Rear wall of a clear instrument box, wrapping both rear corners. Datum: the middle of its lower edge, seen from outside; mm.

- It stands between a tub and a lid, 323 apart, with an outline 424 wide and a corner radius of 21. Their M4 screws lie 8 from the upper and lower edges: at ±35 and ±105 on the face, and 55 forward on the sides.
- The side panes start 101.5 forward; a gap of 1.5 stays open. Joining strips have M4 threads 89.75 forward, at heights 41.5, 121.5, 201.5 and 281.5.
- Metal sleeves of 14 pass at ±147 and ±177, height 60, without contact.
- Instrument cases leave through this wall. The largest shows 120 × 210 and stands 10 to 130 left of the middle, its base at 78.
- The opening's cover takes 16 M4 screws, centred 79 left and 194 up: ±104 across; ±61, ±75, ±89 and ±103 up.
- One a year.

Bending one sheet round both corners avoids seams there, where the view would suffer most. I laser-cut 8 mm acrylic flat and hot-bend it to a U with sides of 100 mm.

Hot bends scatter, so the holes for the M4 screws are 5.5 mm, and the sleeve holes are 16 for 1 mm of room all round.

The opening is 184 × 218 mm, with 12 mm corner radii against cracking. It is centred on the cover's screws, so its sill lies at 85. The tallest case is lifted at least 7 mm off its floor and then passes with 8 mm of height to spare. Sideways there is room for hands.

The cover's screws go into M4 threads in the pane itself, which is thick enough for a light plate. They are tightened gently, since acrylic threads carry little.

The model, in CadQuery:

```python
"""Rear pane."""

import cadquery as cq

BAY_WIDE, BAY_R, BAY_GAP = 430, 24, 3  # the space that the box fits into: width and corner radius; the gap all round the box
VAULT_WIDE, VAULT_Z, VAULT_R = BAY_WIDE - 2 * BAY_GAP, (355, 738), BAY_R - BAY_GAP
PANE = 8
RETURN = 100
LIP_HIGH = 16
SEAM_GAP = 1.5
PANE_HOLE = 5.5
TUB = dict(high=25, bevel=20, ledge=25, floor=6, inset=26)
LID = dict(high=35, bevel=6, ledge=16, floor=5, inset=18)
CELL_R = 8
PANE_Z = (VAULT_Z[0] + TUB["high"], VAULT_Z[1] - LID["high"])
PANE_HIGH = PANE_Z[1] - PANE_Z[0]
END_SCREWS = (70, 4)
RETURN_SCREW = 55
STRIP_SCREWS = (22, 80, 2, 4)
HATCH_AT = (79, 574)
WINDOW = (184, 218)
WINDOW_R = 12
HATCH_SCREWS = (208, (61, 75, 89, 103))  # between the two rows; above and below the middle
MOUNTS = {"front top": (-1, 721, LID["inset"]), "front low": (-1, 409, PANE), "rear top": (1, 718, LID["inset"]), "rear low": (1, 440, PANE)}
RIB_X = 162
MOUNT_PITCH = 30
SLEEVE_HOLE = 16

MOUNT_XS = [side * (RIB_X + way * MOUNT_PITCH / 2) for side in (-1, 1) for way in (-1, 1)]


def spaced(pitch, count):
    return [pitch * (k - (count - 1) / 2) for k in range(count)]


RIM_ZS = (LIP_HIGH / 2, PANE_HIGH - LIP_HIGH / 2)
SEAM_ZS = [PANE_HIGH / 2 + z for z in spaced(STRIP_SCREWS[1], STRIP_SCREWS[3])]
SEAM_EDGE = (STRIP_SCREWS[0] - SEAM_GAP) / 2
HATCH_HOLES = [(side * HATCH_SCREWS[0] / 2, way * z) for side in (-1, 1) for way in (-1, 1) for z in HATCH_SCREWS[1]]
WINDOW_ORIGIN = (-HATCH_AT[0], 0, HATCH_AT[1] - PANE_Z[0])


def vault_block(inset):
    """The end of the vault, inset from its outline, as far as the ends of the returns."""
    return (
        cq.Workplane("XY", origin=(0, inset, 0))
        .box(VAULT_WIDE - 2 * inset, RETURN - inset, PANE_HIGH, centered=(True, False, False))
        .edges("|Z and <Y")
        .fillet(max(VAULT_R - inset, CELL_R))
    )


def end_pane(mount):
    """Hot-bent to a U; its outer face lies on y = 0, and the returns point to +y."""
    rim_holes = [(x, z) for x in spaced(*END_SCREWS) for z in RIM_ZS]
    sleeve_holes = [(x, MOUNTS[mount][1] - PANE_Z[0]) for x in MOUNT_XS]
    return_holes = [(RETURN_SCREW, z) for z in RIM_ZS] + [(RETURN - SEAM_EDGE, z) for z in SEAM_ZS]
    return (
        vault_block(0)
        .cut(vault_block(PANE))
        .cut(cq.Workplane("XZ").pushPoints(rim_holes).circle(PANE_HOLE / 2).extrude(-(PANE + 1)))
        .cut(cq.Workplane("XZ").pushPoints(sleeve_holes).circle(SLEEVE_HOLE / 2).extrude(-(PANE + 1)))
        .cut(cq.Workplane("YZ").pushPoints(return_holes).circle(PANE_HOLE / 2).extrude(VAULT_WIDE, both=True))
    )


def make_rear_pane():
    window = (
        cq.Workplane("XZ", origin=WINDOW_ORIGIN)
        .rect(*WINDOW)
        .extrude(-PANE)
        .edges("|Y")
        .fillet(WINDOW_R)
    )
    hatch_holes = (
        cq.Workplane("XZ", origin=WINDOW_ORIGIN)
        .pushPoints(HATCH_HOLES)
        .circle(4 / 2)
        .extrude(-(PANE + 1))
    )
    return end_pane("rear low").cut(window).cut(hatch_holes)


result = make_rear_pane()
```
